In a refrigerator, a removable sheet cover with a fan hides the cooling coil. On the left it needs something to be screwed to. Heights are from the liner's rear shelf, widths from the left wall, depths from the cover's back face.

- The cover's edge is 23 from the wall. Its 4.2 mm tapping screws are 33 from the wall, at heights 39, 279 and 519.
- The wall has M4 threads behind it, 12.5 forward, at heights 79 and 389.
- The ceiling is at 567. A 2.5 mm bead of sealant runs along the wall's corners with shelf and ceiling.
- A drawer slide ends 24.5 forward, and the moving drawer comes within 2 mm of the wall as far back as 20.5 forward.
- The load is half of the cover and fan, under 10 N.
- Cold and wet at times. The cover comes off for service. 3,000 a year.

An angle does it: one leg on the wall, one behind the cover. I cut it by laser from stainless 304, since it lives in cold, damp air, and fold it once.

The load is trivial, so the thread sets the thickness. At 1 mm the tapping screws get a firmer bite than in thinner liner sheet and survive service. Their pilot holes are 3.2 mm.

The wall leg reaches 19 mm forward of the cover's back face. That takes the M4 holes, 4.5 mm wide, and stops 5.5 mm short of the slide and 1.5 mm short of the drawer. The other leg extends 42 mm from the wall, 9 mm past the screw line, and gives the cover 19 mm to lie on. The rail is 561 mm long, 3 mm short of shelf and ceiling, so it goes in without scraping the liner and clears the sealant in its corners by 0.5 mm.

The part in OpenSCAD (millimetres):

```openscad
// Left cover rail.
//
// X runs to the right from the middle of the refrigerator, Y back from its front, Z up from the floor.
// The left wall is at X = -257, the cover's back face at Y = 490.5 and the rear shelf at Z = 251.

$fn = 96;

WIDTH = 606;
HEIGHT = 864;
HALF = WIDTH / 2;
SKIN = 0.5;
STOUT = 1;
WALL = 46;
LAP = 20;
NICHE_Z = 205;
INSIDE = HALF - WALL;
CEILING_Z = HEIGHT - WALL;
SHELF_Z = NICHE_Z + WALL;
COVER_X = 234;
COVER_Y = 490;
RAIL_X = 215;
PILOT = 3.2;
M4_HOLE = 4.5;
SLIDE_ZS = [330, 640];
FIXING_YS = [94, 222, 350, 478];

RAIL_SCREWS = [for (z = SLIDE_ZS) [FIXING_YS[3], z]];
COVER_SCREWS = [for (z = [290, 530, 770]) [-(COVER_X - 10), z]];

EPS = 0.01;

// Points of a quarter-turn or other arc, from angle a to angle b
function arc(centre, r, a, b, steps = $fn / 4) =
    [for (i = [0 : steps])
        let (t = a + (b - a) * i / steps)
        centre + r * [cos(t), sin(t)]];

module cover_rail() {
    y = COVER_Y + SKIN + STOUT;
    start = SHELF_Z + 3;
    end = CEILING_Z - 3;
    bend = [-INSIDE + 2 * STOUT, y - 2 * STOUT];

    difference() {
        // Angle bent to an inside radius of one sheet thickness
        translate([0, 0, start])
            linear_extrude(height = end - start)
                polygon(concat(
                    [[-INSIDE, y - LAP]],
                    arc(bend, 2 * STOUT, 180, 90),
                    [[-RAIL_X, y], [-RAIL_X, y - STOUT]],
                    arc(bend, STOUT, 90, 180),
                    [[-INSIDE + STOUT, y - LAP]]
                ));

        // Rail holes
        for (p = RAIL_SCREWS)
            translate([-INSIDE - EPS, p[0], p[1]])
                rotate([0, 90, 0])
                    cylinder(d = M4_HOLE, h = 2 * STOUT + EPS);

        // Cover holes
        for (p = COVER_SCREWS)
            translate([p[0], y + EPS, p[1]])
                rotate([90, 0, 0])
                    cylinder(d = PILOT, h = 2 * STOUT + EPS);
    }
}

cover_rail();
```
